- 60 a year, for the hinge of a bar that closes in front of an exoskeleton wearer's thigh.
- The part is the fixed pivot: it keeps the bar on its bracket while the bar swings 90° by hand.
- Datum: the bracket's front face, on the pivot axis, z forward.
- An acetal bush turns with the bar. Its bore is 20 mm from z 0.3 to 8. At z 8 it has a thrust face, and from there a recess of 38 mm diameter runs to z 15.
- The bar's sheet thickness varies, which can lift that thrust face by a tenth or two.
- An M6 screw comes through the bracket from behind and reaches 11 mm beyond the face.
- Worst pull away from the bracket: 3.3 kN, when the thigh pushes on the closed bar.
- Nothing may stand proud of the bush, where clothing could catch.

One turned piece can be journal, thrust collar and nut together. It is 6061-T6, which runs well against acetal at hand speed.

The journal is 19.9 mm in diameter, 0.1 mm under the bush, and stands directly on the bracket. Tightening the screw therefore clamps metal on metal and never the bush. The collar starts at z 8.4. Its 0.4 mm of end play is what lets the bar still swing when its sheet is thick.

The collar is 37.7 mm across and fills the recess. On about 710 mm² of acetal, 3.3 kN is 4.6 MPa on average. In the journal, round the thread, it is 3,300 / 283 = 12 MPa.

The M6 thread goes right through, so it uses all 11 mm of the screw. The top lies at z 14, one millimetre below the bush's rim, and its edge is chamfered.

The cap is round and sunk in the bush. With a smooth top, only friction under the journal would keep it from turning with the screw, and a screw set in threadlocker could spin it when the hinge is taken apart. So the top has two blind holes for a pin spanner with 3 mm pins. They are 3.2 mm in diameter and 3 mm deep, on a 26 mm circle; they leave 2.6 mm of the collar under them.

The part in build123d (millimetres):

```python
"""Bumper cap."""

from build123d import *

LEAD_IN = 0.5
FRONT_BAR = 4
BUMPER_BORE = 38
BUMPER_HEIGHT = 11
JOURNAL_D = 20
BUMPER_FLOOR = 4
GATE_PLAY = 0.1
GATE_END_PLAY = 0.4
SPANNER_HOLES, SPANNER_HOLE_D, SPANNER_DEPTH = [(-13, 0), (13, 0)], 3.2, 3  # for 3 mm pins


def holes(points, diameter, z0, z1, mode=Mode.SUBTRACT):
    with Locations(*[(x, y, (z0 + z1) / 2) for x, y in points]):
        Cylinder(diameter / 2, abs(z1 - z0), mode=mode)


def outline(points, radius=0):
    with BuildSketch() as sketch:
        with BuildLine():
            Polyline(*points, close=True)
        make_face()
        if radius:
            fillet(sketch.vertices(), radius)
    return sketch.sketch


def chamfered(profile):
    """(radius, z) corners of a profile of (diameter, z); a third number is a chamfer."""
    points = [Vector(p[0] / 2, p[1]) for p in profile]
    corners = []
    for k, (p, given) in enumerate(zip(points, profile)):
        neighbours = (points[k - 1], points[(k + 1) % len(points)])
        corners += [p + (q - p).normalized() * given[2] for q in neighbours] if len(given) > 2 else [p]
    return [(p.X, p.Y) for p in corners]


def turn(profile, mode=Mode.ADD):
    revolve(Plane.XZ * outline(chamfered(profile)), Axis.Z, mode=mode)


CENTRE = [(0, 0)]
BUMPER_TOP, THRUST_FACE, HUB_THREAD = FRONT_BAR + BUMPER_HEIGHT, FRONT_BAR + BUMPER_FLOOR, 6
BUMPER_CAP_PROFILE = [(0, 0), (JOURNAL_D - GATE_PLAY, 0, 0.3), (JOURNAL_D - GATE_PLAY, THRUST_FACE + GATE_END_PLAY), (BUMPER_BORE - 0.3, THRUST_FACE + GATE_END_PLAY, LEAD_IN),
                      (BUMPER_BORE - 0.3, BUMPER_TOP - 1, 1), (0, BUMPER_TOP - 1)]

with BuildPart() as part:
    turn(BUMPER_CAP_PROFILE)
    holes(CENTRE, HUB_THREAD, 0, BUMPER_TOP)
    holes(SPANNER_HOLES, SPANNER_HOLE_D, BUMPER_TOP - 1 - SPANNER_DEPTH, BUMPER_TOP)  # a pin spanner holds the cap while the screw is turned

result = part.part
```
